Everything that positions the fibres in a handheld splicer mounts on this frame, 3,000 a year. Datum: splice point, x along the fibre, z up, mm. The right half is given; the left is it turned 180° about z.
- Housing bosses meet its top at (43, ±26), z -18; 2.9 mm screws from below.
- Rail 26 x 7, centre (30.5, 0), underside z -15, needing a side stop. M3 screws at 15 pitch come from below through a motor bracket at z -21.
- Spring leaf, 9 wide at x 12, clamped from y 17 outward, z -15; M1.6 screws at (9.8 and 14.2, 20.2).
- The leaf's stand passes through: x 7.5 to 16.5, y -13.5 to 13.
- Stage arm, 7.2 x 9.3, passes at (30.5, -13.5); stop it at ±1.5 along x.
- Deck legs: (21.4, ±14.5), z -17.5, M2.
- Microscopes: M10 x 0.5 barrels on axes 45° down toward ±y, threaded 21 to 35 from the splice.

Springs load it with about 2 N each; positions must survive drops.

Loads are a few newtons, so stiffness and true faces decide. I die-cast A380 aluminium and machine only what locates something.

The body is a 3 mm plate, 96 x 60 mm. Cast pads rise from it under rails, leaves and deck legs, each with 0.5 mm of stock. One milling set-up brings them to height and leaves a 1 mm shoulder along each rail. Rails and leaves then share one plane, and the rails are parallel without adjusting.

The microscopes get bosses at 45°, 9 mm thick along the thread. The stands pass close by, so the bosses are only 13.6 mm wide at the plate, which leaves 1.8 mm beside the M10 thread.

Each stand has an opening 10 mm wide, 0.5 mm clear a side. The arm's slot is 10.2 mm long: the arm's 7.2 mm plus 3 mm of travel. Its ends are therefore the stage's stops, with no extra piece.

The part in CadQuery (millimetres):

```python
"""Base. The seats of rails, flexures and deck plate, and the rails' shoulders, are milled in one set-up."""

import math
import cadquery as cq

CLEAR_D = 3.2
BASE_W, BASE_L, BASE_TOP, BASE_T, SEAT_Z, SEAT_STOCK, SEAT_X = 96, 60, -18, 3, -15, 0.5, 7.2
BASE_SCREWS = [(sx * 43, sy * 26) for sx in (1, -1) for sy in (1, -1)]
DECK_SCREWS = [(sx * 21.4, sy * 14.5) for sx in (1, -1) for sy in (1, -1)]
DECK_FOOT = -17.5
STAGE_X = 30.5
STROKE = 3
RAIL_L = 26
RAIL_W = 7
RAIL_PITCH = 15
SHOULDER = 1
ARM = (6.5, 8.6)
ARM_END = -38
ARM_DRAFT = 1
FEED_Y = 13.5
STAND_X = 12
STAND_W = 9
LEAF_FREE = 4
LEAF_HOLES = (4.4, 10.4)
PIVOT_Y = -SEAT_Z
SIDES = (1, -1)


def tan(degrees):
    return math.tan(math.radians(degrees))


def both_sides(half):
    """The corners of an outline that is symmetric about its second axis."""
    return [*half, *((-u, v) for u, v in reversed(half))]


def both_halves(part):
    """A part together with its copy, half a turn about z."""
    return part.union(part.rotate((0, 0, 0), (0, 0, 1), 180))


def block(x, y, z, width, length, height, draft=1.0, radius=0.0):
    """A drafted block that rises from its foot at z."""
    outline = cq.Sketch().rect(width, length)
    if radius:
        outline = outline.vertices().fillet(radius).reset()
    return cq.Workplane("XY", origin=(x, y, z)).placeSketch(outline).extrude(height, taper=draft)


def optical_axis(s, distance):
    """A workplane on the axis that runs down toward +y (s = 1) or -y at 45 degrees; its z points away from the fibre."""
    return cq.Workplane(cq.Plane(origin=(0, 0, 0), xDir=(1, 0, 0), normal=(0, s, -1))).workplane(offset=distance)


BOSS_AT = -(BASE_TOP - BASE_T / 2) * math.sqrt(2)
LEAF_SCREWS = [(STAND_X + s * LEAF_HOLES[0] / 2, PIVOT_Y + LEAF_HOLES[1] / 2) for s in SIDES]  # on the base
RAIL_SCREWS = [(STAGE_X + s * RAIL_PITCH / 2, 0) for s in SIDES]


def arm_size(z):
    return [side + 2 * (z - ARM_END) * tan(ARM_DRAFT) for side in ARM]


def base_casting():
    under = BASE_TOP - BASE_T
    base = (
        cq.Workplane("XY", origin=(0, 0, under))
        .box(BASE_W, BASE_L, BASE_T, centered=(True, True, False))
        .edges("|Z")
        .fillet(3)
    )
    leaf_slot = (
        cq.Workplane("XY", origin=(STAND_X, (PIVOT_Y + LEAF_FREE / 2 - 14.5) / 2, BASE_TOP))
        .box(STAND_W + 1, PIVOT_Y + LEAF_FREE / 2 + 14.5, 4 * BASE_T)
        .edges("|Z")
        .fillet(1)
    )
    # the slot's ends stop the stage
    stage_slot = (
        cq.Workplane("XY", origin=(STAGE_X, -FEED_Y, BASE_TOP))
        .box(arm_size(BASE_TOP)[0] + STROKE, ARM[1] + 2.6, 4 * BASE_T)
        .edges("|Z")
        .fillet(1)
    )
    base = base.cut(both_halves(leaf_slot)).cut(both_halves(stage_slot))
    base = base.copyWorkplane(cq.Workplane("XY")).pushPoints(BASE_SCREWS).hole(CLEAR_D)

    for seat in (
        block(STAGE_X, 0, BASE_TOP, RAIL_L, RAIL_W + 1, SEAT_Z + SEAT_STOCK - BASE_TOP, 3, 1),
        block(STAGE_X, RAIL_W / 2 + 1.1, BASE_TOP, RAIL_L - 3, 3.2, SEAT_Z + SHOULDER - BASE_TOP, 3, 1),
        block(STAND_X - 0.5, PIVOT_Y + LEAF_FREE / 2 + 3.5, BASE_TOP, STAND_W + 2.4, 7, SEAT_Z + SEAT_STOCK - BASE_TOP, 3),
    ):
        base = base.union(both_halves(seat))

    foot_height = DECK_FOOT + SEAT_STOCK - BASE_TOP
    feet = (
        cq.Workplane("XY", origin=(0, 0, BASE_TOP))
        .pushPoints(DECK_SCREWS)
        .circle(6.8 / 2 + foot_height * tan(5))
        .extrude(foot_height, taper=5)
    )
    base = base.union(feet)

    flanks = (
        cq.Workplane("XZ")
        .polyline(both_sides([(6.4, under - 8), (6.8, under), (6.8, BASE_TOP), (6.4, BASE_TOP + 8)]))
        .close()
        .extrude(40, both=True)
    )
    for s in SIDES:
        base = base.union(optical_axis(s, BOSS_AT).box(20, 13, 9).intersect(flanks))
    return base


base = base_casting()
for s in SIDES:
    base = base.cut(optical_axis(s, BOSS_AT).circle(5).extrude(9, both=True))  # M10 x 0.5

for y in (RAIL_W / 2, BASE_L / 2):
    seat_cut = cq.Workplane("XY", origin=(SEAT_X, y - 15, SEAT_Z)).box(BASE_W, 15, SHOULDER, centered=False)
    base = base.cut(both_halves(seat_cut))

deck_cut = cq.Workplane("XY", origin=(0, 0, DECK_FOOT)).pushPoints(DECK_SCREWS).circle(4).extrude(SEAT_STOCK)
base = base.cut(deck_cut)

base = (
    base.copyWorkplane(cq.Workplane("XY"))
    .pushPoints([(s * x, s * y) for s in SIDES for x, y in RAIL_SCREWS])
    .hole(3.4)
    .pushPoints([(s * x, s * y) for s in SIDES for x, y in LEAF_SCREWS])
    .hole(1.6)
    .pushPoints(DECK_SCREWS)
    .hole(2)
)

result = base
```
